- Each leg of a pallet stacker rests on two rollers, one behind the other, that share its load by rocking about a pivot. One of these plates stands at each side of the rollers. 1,200 a year.
- Datum: the pivot's axis, 42.5 mm above the floor.
- The pivot turns in a plain bush, 18 mm outside and 10 mm long.
- Roller axles: 20 mm, at 55 mm ahead and behind, level with the pivot. They must not turn. Rollers are 85 mm across and 70 mm wide.
- The leg is 96 mm wide inside; its top is 60 mm above the pivot.
- A fixed 12 mm pin, 28 mm above the pivot, reaches 8 mm in from one wall. It must end the swing at about 5 degrees each way.
- Load: 6.5 kN a leg. On a high step one roller takes it all, and the pin sees about 13 kN.
- Wet dirt from the floor is possible.

Between roller and leg wall there are 13 mm a side. A 10 mm plate leaves room for a thin collar and running play, and matches the bush's length.

The swing sets the top hole. At 28 mm radius, 5 degrees needs 2.5 mm of play each way, so the hole for the 12 mm pin is 17 mm. Both plates have it, so one part serves either side.

The plate is 146 mm long and 67 mm high, and tapers towards the top. Its lower edge, 22 mm under the pivot, stays about 14 mm off the floor at full tilt. At the pivot, two holes weaken the section. With the whole 6.5 kN on one roller and one plate, it sees about 75 MPa, which suits S355.

It is laser-cut; the holes are then drilled and reamed in a jig, because pivot and axles must line up across the pair. An M5 set screw from below locks each axle.

The part in CadQuery (millimetres):

```python
"""Rocker plate. Drawn in X and Y about the pivot, with Y up and the thickness along Z. A pair of them shares a leg's load between its two rollers; a pin in the top hole ends their swing."""

import cadquery as cq

SIDES = (-1, 1)
ROLLER_X = (1050, 1160)
AXLE_D = 20
BOGIE_X = sum(ROLLER_X) / 2
ROCKER_T = 10
PIVOT_BUSH = 18
ROCK_HOLE = 17
ROCK_ARM = 28
ROCKER_FOOT = 22

reach = ROLLER_X[1] - BOGIE_X
half = [(reach + 18, -ROCKER_FOOT), (reach + 18, 18), (15, ROCK_ARM + 17)]
part = (
    cq.Workplane("XY")
    .polyline([*half, *[(-x, z) for x, z in reversed(half)]])
    .close()
    .extrude(ROCKER_T)
    .edges("|Z")
    .fillet(8)
    .faces(">Z")
    .workplane(origin=(0, 0, 0))
    .tag("face")
    .pushPoints([(s * reach, 0) for s in SIDES])
    .hole(AXLE_D)
    .workplaneFromTagged("face")
    .pushPoints([(0, 0)])
    .hole(PIVOT_BUSH)
    .workplaneFromTagged("face")
    .pushPoints([(0, ROCK_ARM)])
    .hole(ROCK_HOLE)
)
drills = (
    cq.Workplane("XZ", origin=(0, -ROCKER_FOOT, 0))
    .pushPoints([(s * reach, ROCKER_T / 2) for s in SIDES])
    .circle(5 / 2)
    .extrude(-ROCKER_FOOT)
)

result = part.cut(drills)
```
